Behind a packing robot's socket plate lie its circuit boards, and the joint between plate and base must keep water out to IP67. The plate measures 350 by 144 with corners of 11. The base has a milled face with an opening of 310 by 104, also with corners of 11, on the same centre. Eight M6 screws pull the plate down, at 55 and 165 to each side of the centre and 62 above and below it. Fitters open the joint to change a battery. 300 robots are built a year.

Plate and opening leave a band 20 wide all round, and the seal fills it. A flat gasket needs no groove in the casting and can be lifted off and laid back when the battery is changed.

It is cut from NBR sheet of 50 Shore A, 2 mm thick. The screws stand 110 apart along the plate, so the plate bows a little between them, and the rubber must be soft and thick enough to follow. Tightened to 1.6 it is squeezed by a fifth.

The screws pass through the middle of the band. Their holes are 7, just over the thread, which leaves at least 6 of rubber on the wet side and 6.5 on the dry side. The outline matches the plate, so a fitter can see at once whether it lies straight. The joint still has to pass a dip test.

The model, in build123d:

```python
"""Connector gasket."""

from collections import namedtuple
from math import asin, atan2, cos, hypot, pi, radians, sin, tan
from build123d import *

GASKET = 2
STOCK = 3  # on machined faces of castings
LEAD_IN = 0.8
Eye = namedtuple("Eye", "u v r")


def heading(a, b):
    return atan2(b.v - a.v, b.u - a.u) - asin((b.r - a.r) / hypot(b.u - a.u, b.v - a.v))


def outline(rows, inset=0):
    """A face of lines and tangent arcs, anticlockwise round Eye(u, v, r) circles (hollow if r < 0) and (u, v, r) rounded corners."""
    plain = [row if isinstance(row, Eye) else Eye(row[0], row[1], 0) for row in rows]
    eyes = []
    for k, row in enumerate(rows):
        if not isinstance(row, Eye):
            come = heading(plain[k - 1], plain[k])
            bend = (heading(plain[k], plain[(k + 1) % len(rows)]) - come + pi) % (2 * pi) - pi
            r = row[2] if bend > 0 else -row[2]
            row = Eye(row[0] - r * sin(come + bend / 2) / cos(bend / 2), row[1] + r * cos(come + bend / 2) / cos(bend / 2), r)
        eyes.append(Eye(row.u, row.v, row.r - inset))
    rim = lambda eye, t: (eye.u + eye.r * sin(t), eye.v - eye.r * cos(t))
    edges = []
    for k, eye in enumerate(eyes):
        after = eyes[(k + 1) % len(eyes)]
        come, go = heading(eyes[k - 1], eye), heading(eye, after)
        sweep = (go - come) % (2 * pi) if eye.r > 0 else -((come - go) % (2 * pi))
        if eye.r:
            edges.append(Edge.make_three_point_arc(rim(eye, come), rim(eye, come + sweep / 2), rim(eye, go)))
        edges.append(Edge.make_line(rim(eye, go), rim(after, go)))
    return Face(Wire(edges))


def oblong(u0, u1, v0, v1, r):
    return [(u0, v0, r), (u1, v0, r), (u1, v1, r), (u0, v1, r)]


def disc(r, centre=(0, 0)):
    return Pos(*centre) * Face(Wire.make_circle(r))


Hole = namedtuple("Hole", "place d depth kind through pitch beyond sink", defaults=(0, 0, 0))
Seat = namedtuple("Seat", "place steps above cored", defaults=(STOCK + 1, 0))  # steps: (d, depth), or (d, depth, fit) for a fitted bore, which gets a lead-in
Flat = namedtuple("Flat", "face out above band", defaults=(STOCK + 1, 0))
Groove = namedtuple("Groove", "place bore d width")
Channel = namedtuple("Channel", "place bore width depth")  # a ring groove in a face
Spigot = namedtuple("Spigot", "place d length around", defaults=(20,))
DRILL_POINT = 140


def drill_size(hole):
    return round(hole.d - {"drill": 0, "tap": hole.pitch - 0.01, "ream": 0.2}[hole.kind], 1)


def removed(cut):
    """The metal that a feature takes away."""
    if isinstance(cut, Flat):
        return Solid.extrude(cut.face, cut.out * cut.above)
    if isinstance(cut, Groove):
        return cut.place * Solid.make_cylinder(cut.d / 2, cut.width)
    if isinstance(cut, Channel):
        r = cut.bore / 2
        rows = [(r, 1), (r + cut.width, 1), (r + cut.width, -cut.depth), (r, -cut.depth)]
    elif isinstance(cut, Spigot):
        r = cut.d / 2
        rows = [(r - LEAD_IN - 1, 1), (r + cut.around, 1), (r + cut.around, -cut.length), (r, -cut.length), (r, -LEAD_IN)]
    elif isinstance(cut, Hole):
        r, core, end, mouth = cut.d / 2, drill_size(cut) / 2, cut.depth + cut.beyond, cut.sink / 2
        rows = [(0, 2), *([(mouth, 2), (mouth, 0), (r, r - mouth)] if mouth else [(r, 2)]), (r, -cut.depth - cut.through)]
        rows += [(0, -cut.depth - 1)] if cut.through else [(core, -cut.depth), (core, -end), (0, -end - core / tan(radians(DRILL_POINT / 2)))]
    else:
        rows, top = [(0, cut.above)], 0
        for d, depth, *fit in cut.steps:
            r, lead = d / 2, LEAD_IN * bool(fit)
            rows += [(r + lead, rows[-1][1]), *([(r + lead, -top), (r, -top - lead)] if fit else []), (r, -depth)]
            top = depth
        rows.append((0, -top))
    return cut.place * Solid.revolve(Face(Wire.make_polygon([(r, 0, z) for r, z in dict.fromkeys(rows)])), 360, Axis.Z)


def machine(cuts):
    """Cuts features from the part in hand: faces, then seats, spigots, grooves and holes."""
    for kind in (Flat, Seat, Spigot, Groove, Channel, Hole):
        if tools := [removed(cut) for cut in cuts if isinstance(cut, kind)]:
            add(tools, mode=Mode.SUBTRACT)


REAR_PLATE, REAR_WINDOW = oblong(-175, 175, -72, 72, 11), oblong(-155, 155, -52, 52, 11)
REAR_SCREWS = [(u, v) for u in (-165, -55, 55, 165) for v in (-62, 62)]
Plate = namedtuple("Plate", "rows openings holes thickness cuts", defaults=((),))
CONNECTOR_GASKET = Plate(REAR_PLATE, [REAR_WINDOW], [(7, REAR_SCREWS)], GASKET)


def plate_face(plate):
    edge = outline(*plate.rows) if isinstance(plate.rows, tuple) else outline(plate.rows) if isinstance(plate.rows, list) else disc(plate.rows / 2)
    inner = [outline(rows) for rows in plate.openings] + [disc(d / 2, p) for d, points in plate.holes for p in points]
    return Face(edge.outer_wire(), [face.outer_wire() for face in inner])


plate = CONNECTOR_GASKET

with BuildPart() as part:
    extrude(plate_face(plate), plate.thickness, dir=(0, 0, 1))
    machine(plate.cuts)

result = part.part
```
